A hand-pushed bedside console of 35 kg loaded needs a foot that joins four castors to a column; x runs forward and y sideways from the console's axis, and heights count from the castor seats. The M12 × 20 castor stems stand at x = 192 and −204, y = ±212 mm; the column, 100 × 34 mm, stands 75 mm up, centred on x = −96, with M8 threads 8.5 mm fore and aft and 41 mm either side of its centre, and brings 88 N m fore and aft. About 10 kg of ballast hangs below on M6 screws at (−42, ±116) and (0, ±112), with horns that rise 52 mm into the front corners, a bag drains at x = 48 into a jug that needs 250 mm of open floor, cabinet walls come down to 63 mm with their insides at y = ±152, and 100 are needed a year, wiped daily with alcohol.

The shape is a wide, hollow body with legs, and 100 a year pays for a pattern but not for a die. So it is sand cast in A356 over one core, open below, with 6 mm walls and roof and 3 degrees of draft. Ribs, 5 mm thick at their lower edge, stiffen the roof.

The column's moment acts over 17 mm between screw rows: 88,200 / 17 / 2 = 2.6 kN a screw. The pad under the column is therefore 20 mm thick. The legs' ends stay solid round the stems, which get 23 mm of thread.

A front notch, 268 mm wide, starts at x = 30, so the drain at 48 hangs over open floor. The plinth stands 13 mm above the legs and fits inside the cabinet walls. Its top is milled for the column and has a 1 mm chamfer. Castor and ballast seats are bosses, milled to one plane. Powder coat takes the wiping.

CAD program (CadQuery, mm):

```python
"""Base."""

import math
import cadquery as cq

Z = cq.Vector(0, 0, 1)
SIDES = (-1, 1)
PITCH = {3: 0.5, 4: 0.7, 5: 0.8, 6: 1, 8: 1.25, 12: 1.75}
TAP_DRILL = {3: 2.5, 4: 3.3, 5: 4.2, 6: 5, 8: 6.8, 12: 10.2}
CLEAR = {3: 3.4, 4: 4.5, 5: 5.5, 6: 6.6, 8: 9}
STEM_X, STEM_Y = (192, -204), 212
STEM_D = 12
STEM_L = 20
NOTCH = [(30, 134, 22)]
BASE_PLAN = [*NOTCH, (98, 137, 40), (220, 196, 15), (207, 241, 15), (-72, 157, 60), (-208, 241, 15), (-236, 202, 15), (-136, 100, 50)]
PLINTH_PLAN = [*NOTCH, (72, 135, 5), (72, 152, 6), (-26, 153, 20), (-117, 56, 12)]
BASE_H, PLINTH_H, BASE_RIM, BASE_WALL, BASE_DRAFT, BASE_EDGE = 62, 75, 2, 6, 3, 9
PLINTH_EDGE = 1  # chamfer round the milled top, wider than the cast wall strays
ROOM_PLAN = [*BASE_PLAN[:2], (194, 183, 15), (179, 232, 15), BASE_PLAN[4], (-183, 225, 15), (-215, 181, 15), BASE_PLAN[-1]]
PLINTH_ROOM = [(20, 132, 8), (-26, 138, 16), (-108, 52, 10)]
RIB_T, RIB_Z, SPINE_PAD_T = 5, 22, 20
BASE_RIBS = [((87, 169), 108, 110), ((-135, 160), 50, 130), ((-27, 22), 0, 130), ((-55, 76), 0, 190)]  # middle, direction, length
BALLAST_AT = [(x, s * y) for x, y in ((-42, 116), (0, 112)) for s in SIDES]
SPINE_W = 100
SPINE_D = 34
SPINE_X = -96
SPINE_FRONT = SPINE_X + SPINE_D / 2
SPINE_PORTS = [(a * 8.5, b * 41) for a in SIDES for b in SIDES]
CASTOR_AT = [(x, s * STEM_Y) for x in STEM_X for s in SIDES]


def point_depth(d):
    return d / 2 / math.tan(math.radians(59))


def tapped_hole(d, deep):
    """A blind thread from z = 0 upward, with three pitches of core hole beyond it and the drill's point."""
    r, core = d / 2, TAP_DRILL[d] / 2
    end = deep + 3 * PITCH[d]
    profile = [(0, 0), (r, 0), (r, deep), (core, deep), (core, end), (0, end + point_depth(2 * core))]
    return cq.Workplane("XZ").polyline(profile).close().revolve(360, (0, 0), (0, 1))


def outline(points, z):
    """A closed outline through (x, y, corner radius), at height z."""
    arcs = []
    for before, (x, y, r), after in zip(points[-1:] + points, points, points[1:] + points[:1]):
        corner = cq.Vector(x, y)
        a, b = ((cq.Vector(*p[:2]) - corner).normalized() for p in (before, after))
        half = a.getAngle(b) / 2
        reach = r / math.tan(half)
        arcs.append((corner + a * reach, corner + (a + b).normalized() * (r / math.sin(half) - r), corner + b * reach))
    last = arcs[-1][2]
    wire = cq.Workplane("XY", origin=(0, 0, z)).moveTo(last.x, last.y)
    for start, middle, end in arcs:
        wire = wire.lineTo(start.x, start.y).threePointArc((middle.x, middle.y), (end.x, end.y))
    return wire.close()


def mirrored(half):
    """The whole of a half outline that runs anticlockwise on the side of +y."""
    return [*half, *((x, -y, r) for x, y, r in half[::-1] if y)]


def inset(points, by):
    """An anticlockwise outline moved inward."""
    moved = []
    for before, (x, y, r), after in zip(points[-1:] + points, points, points[1:] + points[:1]):
        a, b = (Z.cross(cq.Vector(q[0] - p[0], q[1] - p[1])).normalized() for p, q in ((before, (x, y)), ((x, y), after)))
        step = (a + b) * (by / (1 + a.dot(b)))
        moved.append((x + step.x, y + step.y, max(r - math.copysign(1, a.cross(b).z) * by, 1)))
    return moved


def bosses(points, r, high):
    """Cast bosses of radius r at z = 0, which widen upward."""
    return cq.Workplane("XY").pushPoints(points).circle(r).extrude(high, taper=-2)


def base_room():
    """The cored hollow under the base, between its ribs; the ends of the legs stay solid."""
    room = (
        outline(inset(mirrored(ROOM_PLAN), BASE_WALL), BASE_RIM)
        .extrude(BASE_H - BASE_RIM - BASE_WALL, taper=BASE_DRAFT)
        .faces(">Z").edges().fillet(4)
    )
    room = room.union(outline(mirrored(PLINTH_ROOM), 40).extrude(PLINTH_H - BASE_WALL - 40, taper=BASE_DRAFT))
    room = room.faces(">Z").edges().fillet(4)

    back, front, side = -150, SPINE_FRONT + 4, (SPINE_W + 16) / 2
    pad = [(back, -side, 8), (front, -side, 8), (front, side, 8), (back, side, 8)]
    room = room.cut(outline(pad, PLINTH_H - SPINE_PAD_T).extrude(SPINE_PAD_T, taper=-BASE_DRAFT))

    for (x, y), turn, length in BASE_RIBS:
        rib = (
            cq.Workplane("YZ")
            .polyline([(-RIB_T / 2, RIB_Z), (RIB_T / 2, RIB_Z), (RIB_T / 2 + 1.5, PLINTH_H), (-RIB_T / 2 - 1.5, PLINTH_H)])
            .close()
            .extrude(length / 2, both=True)
        )
        for s in SIDES:
            room = room.cut(rib.rotate((0, 0, 0), (0, 0, 1), s * turn).translate((x, s * y, 0)))
    return room


def base_body():
    body = (
        outline(mirrored(BASE_PLAN), BASE_RIM)
        .extrude(BASE_H - BASE_RIM, taper=BASE_DRAFT)
        .faces(">Z").edges().fillet(BASE_EDGE)
    )
    body = body.union(outline(mirrored(PLINTH_PLAN), BASE_RIM).extrude(PLINTH_H - BASE_RIM, taper=BASE_DRAFT))
    return body.union(bosses(CASTOR_AT, 13, BASE_RIM + 1))


base = base_body().faces(">Z").edges().chamfer(PLINTH_EDGE)
base = base.cut(base_room())
base = base.union(bosses(BALLAST_AT, 8, PLINTH_H - 3))

for points, d, deep in ((CASTOR_AT, STEM_D, STEM_L + 3), (BALLAST_AT, 6, 14)):
    for x, y in points:
        base = base.cut(tapped_hole(d, deep).translate((x, y, 0)))

spine_holes = (
    cq.Workplane("XY", origin=(SPINE_X, 0, PLINTH_H))
    .pushPoints(SPINE_PORTS)
    .circle(CLEAR[8] / 2)
    .extrude(-(SPINE_PAD_T + 1))
)
result = base.cut(spine_holes)
```
